Staff open this small cover on a robot's back by hand, without tools, to reach a switch, a socket and a brake handle. The datum is the middle of its recess, at the shell's outer surface.

- The recess is 90.8 mm wide and 94.8 mm high, a superellipse of exponent 3.2, and 3.2 mm deep. The cover should lie flush.
- Inside the recess the opening narrows to 82 × 86 mm. From the middle of its top edge a tab, level with the recess's floor and 14 mm wide, reaches 10 mm down into it.
- At mid-height, 41 mm to each side, the shell has a keeper 12 mm high. Its inner end, 10.3 mm deep, is there to be caught behind.
- The shell has a shallow finger dip, 16 mm wide, across the recess's top edge.
- The brake handle, 8 mm wide and 52 mm high, comes to within 4.8 mm of the surface at the centre.
- It must survive frequent opening.
- Yearly: 3,000.

The cover is moulded in ABS, like a small piece of the shell: 90 × 94 mm, 0.4 mm clear all round, and 3 mm thick. That lies flush in the recess and leaves 1.8 mm to the brake handle. A notch in its top edge continues the shell's finger dip right through, for a fingernail to catch the edge. The recess's floor lies only 0.2 mm behind the cover, and a nail is about 0.5 mm thick, so it couldn't get behind a plain edge. The cover's back is therefore cut away 2 mm deep, over the notch's width and for 4 mm below it. That leaves a lip 1 mm thick with 2.2 mm behind it; the grip is still to be tested.

Two snap arms hold it, one at each side, 8 mm high and about 1.1 mm thick. Each has a barb that catches about 0.4 mm behind the keeper. The barb is sloped on both faces, so a pull opens it as a push closes it.

The arm must bend by 0.5 mm over about 8 mm. The strain is 1.5 × 1.1 × 0.5 / 8.2² = 1.2%, which ABS should bear repeatedly; a cycling test will show. Sharp corners where the arms meet the cover would raise the strain well above this, so both faces have a radius of 0.5 mm at the root. There it is still about a quarter higher, 1.5%, and the cycling test must cover that. The outer radius clears the edge of the shell's opening by about 0.1 mm. The barbs are undercut, so the mould needs two slides.

The model, in FreeCAD:

```python
"""Hatch. The origin is the robot's, on the floor between its drive wheels, with +Y forward and +Z up; the brief's datum lies at (0, -270.3, 340)."""

import math
import FreeCAD as App
import Part
from FreeCAD import Vector

WIDTH, DEPTH = 459, 549
X, Y, Z = Vector(1, 0, 0), Vector(0, 1, 0), Vector(0, 0, 1)
WALL = 3
BUMPER_LEAD = 4  # by which the rear touch strip stands out beyond the shell
BELLY = BUMPER_LEAD - DEPTH / 2
TORSO = [  # z, half width, rear y, front y, fullness of the plan behind and in front (2 is an ellipse, 6 nearly square)
    (56, 215, -266, 263, 4.4, 4.3), (100, 220, -268, 266, 4.6, 4.2), (170, 224, -269.5, 267, 4.8, 3.9), (260, 227, -270, 267, 5, 3.6),
    (420, 229, BELLY, 267, 5, 3.4), (600, WIDTH / 2, BELLY, 266, 5, 3.3), (740, 229, -270, 263, 4.9, 3.3), (834, 226.5, -269, 254, 4.8, 3.3)]
RING_POINTS = 64
HATCH_Z, HATCH_W, HATCH_H, HATCH_FULL, HATCH_LEDGE = 340, 90, 94, 3.2, 4
HATCH_CATCH_Y = -260
HATCH_BARB = 0.5


def look_up(rows, at):
    """The columns of a table at a value of its first one, on a smooth curve that never overshoots."""
    k = min(max(sum(r[0] <= at for r in rows) - 1, 0), len(rows) - 2)
    step = rows[k + 1][0] - rows[k][0]
    t, values = (at - rows[k][0]) / step, []
    for c in range(1, len(rows[0])):
        rates = [(rows[i + 1][c] - rows[i][c]) / (rows[i + 1][0] - rows[i][0]) for i in (max(k - 1, 0), k, min(k + 1, len(rows) - 2))]
        start, end = (2 * p * q / (p + q) if p * q > 0 else 0 for p, q in zip(rates, rates[1:]))
        values.append((1 + 2 * t) * (1 - t) ** 2 * rows[k][c] + t * t * (3 - 2 * t) * rows[k + 1][c] + step * t * (1 - t) * ((1 - t) * start - t * end))
    return values


def plan(k, half, rear, front, full_rear, full_front):
    """Point k of a rounded plan, counted from +X toward the front."""
    c, s = math.cos(math.tau * k / RING_POINTS), math.sin(math.tau * k / RING_POINTS)
    full = full_front if s > 0 else full_rear
    r = (abs(c) ** full + abs(s) ** full) ** (-1 / full)
    return half * r * c, (front if s > 0 else -rear) * r * s


def level_ring(z, *sizes):
    return [Vector(*plan(k, *sizes), z) for k in range(RING_POINTS)]


def ring_wire(ring):
    """A smooth closed line through a ring's points, in a front and a rear half."""
    half, ring = RING_POINTS // 2, ring + ring[:2]
    way = lambda k: (ring[k + 1] - ring[(k - 1) % RING_POINTS]) * 0.5
    edges = []
    for k in (0, half):
        curve = Part.BSplineCurve()
        curve.interpolate(Points=ring[k:k + half + 1], Parameters=[float(i) for i in range(half + 1)],
                          InitialTangent=way(k), FinalTangent=way(k + half))
        edges.append(curve.toShape())
    return Part.Wire(edges)


def skin(depth=0):
    """The torso as one solid, or what lies that deep under its surface."""
    low, high = TORSO[0][0], TORSO[-1][0]
    rings = [level_ring(z, *look_up(TORSO, z)) for z in (low + (high - low) * i / 13 for i in range(14))]
    wires = []
    for i, ring in enumerate(rings):
        points = []
        for k, p in enumerate(ring):
            along = ring[(k + 1) % RING_POINTS] - ring[k - 1]
            if i in (0, len(rings) - 1):
                out = along.cross(Z).normalize()  # level, so that the ends stay flat
            else:
                out = along.cross((rings[i + 1][k] - p).normalize() + (p - rings[i - 1][k]).normalize()).normalize()
            points.append(p - out * depth)
        wires.append(ring_wire(points))
    return Part.makeLoft(wires, True, False, False, 8)


def peel(zone, outer=0, inner=WALL):
    """The part of the skin in a zone, between two depths."""
    return zone.common(skin(outer)).cut(skin(inner))


def hatch_prism():
    outline = level_ring(0, HATCH_W / 2, -HATCH_H / 2, HATCH_H / 2, HATCH_FULL, HATCH_FULL)
    return Part.makeLoft([ring_wire([Vector(p.x, y, HATCH_Z + p.y) for p in outline]) for y in (-255, -285)], True, True)


def finger_notch(depth):
    """It lies across the seam over the hatch."""
    centre = Vector(0, BELLY + depth, HATCH_Z + HATCH_H / 2 + 1)
    ellipse = Part.Ellipse(centre + X * 8, centre + Z * 4, centre)
    return Part.Face(Part.Wire([ellipse.toShape()])).extrude(Y * (-3 * WALL))


HATCH_ARM = HATCH_W / 2 - HATCH_LEDGE - 0.2

arm = HATCH_ARM
hatch = peel(hatch_prism())
hatch = hatch.cut(finger_notch(2 * WALL))
# the back is cut away round the notch, so that a nail gets behind a lip 1 thick
hatch = hatch.cut(Part.makeBox(16, 3 * WALL, 12, Vector(-8, BELLY, HATCH_Z + HATCH_H / 2 - 7)).common(skin(1)))
# two snap arms that catch behind the shell's keepers
y = HATCH_CATCH_Y
root = y - 7.36  # just inside the cover's back, in which each arm's wider foot is buried
outline = [(arm + 1, y - 9), (arm + 1, root), (arm, root), (arm - 0.05, y), (arm + 0.2 + HATCH_BARB, y + 0.6), (arm + 0.2 + HATCH_BARB, y + 1), (arm - 0.3, y + 3.5), (arm - 1, y + 3.5),
           (arm - 1.15, root), (arm - 2.15, root), (arm - 2.15, y - 9)]
points = [Vector(px, py, HATCH_Z - 4) for px, py in outline]
snap = Part.Face(Part.makePolygon(points + points[:1])).extrude(Z * 8)
root_edges = [e for e in snap.Edges
              if abs(e.CenterOfMass.z - HATCH_Z) < 0.01 and abs(e.CenterOfMass.y - root) < 0.01
              and arm - 2 < e.CenterOfMass.x < arm + 0.5]
snap = snap.makeFillet(0.5, root_edges)  # eases the strain at the arm's root
hatch = hatch.multiFuse([snap, snap.mirror(Vector(0, 0, 0), X)]).removeSplitter()

result = hatch
Part.show(result)
```
